The front of each foot of a small toy robot rests on a free roller, while driven wheels 75 mm behind it push and steer. The roller turns on a fixed 2 mm steel pin whose axis is 7 mm above the floor, between two faces 10.6 mm apart. It reaches the floor through an opening 13.2 mm long and about 12 mm wide in a sole 1.2 mm thick, 1 mm above the floor. If the robot tips forward, one roller carries all of its 9 N. It runs at up to 0.16 m/s on hard floors, with dust and hair about, and is dragged sideways whenever the robot turns. At two per robot that makes 200,000 a year.

The sideways drag settles the material. A rubber tread would grip and fight every turn, so the roller is plain acetal, which slides on the floor and runs on steel without a bush.

The axis height fixes 14 mm across. A width of 10 mm leaves 0.3 mm at each end. The bore is 2.16 mm, loose enough to stay free with some dust in it; 9 N on 2 x 10 mm is only 0.45 MPa.

A solid roller would sink as it cools and go out of round. This one has a hub, a rim and a 1.8 mm web in the middle, and the rim is 1.7 to 1.8 mm thick too. The mould parts round the middle, so the tread falls by 0.04 mm toward each side and needs no slide. The rim's edges are bevelled, so that they ride over joints in the floor when the roller is dragged.

The part in OpenSCAD (millimetres):

```openscad
// Roller.

$fn = 96;

ROLLER_D = 14;
ROLLER_W = 10;
PIN_D = 2;

r = ROLLER_D / 2;
w = ROLLER_W / 2;
half = [
    [PIN_D / 2 + 0.08, w],
    [2.4, w],
    [2.5, 0.9],
    [r - 1.8, 0.9],
    [r - 1.7, w - 0.3],
    [r - 0.4, w - 0.3],
    [r - 0.04, w - 0.8]
];

module roller() {
    rotate_extrude()
        polygon(concat(
            half,
            [[r, 0]],
            [for (i = [len(half) - 1 : -1 : 0]) [half[i][0], -half[i][1]]]
        ));
}

roller();
```
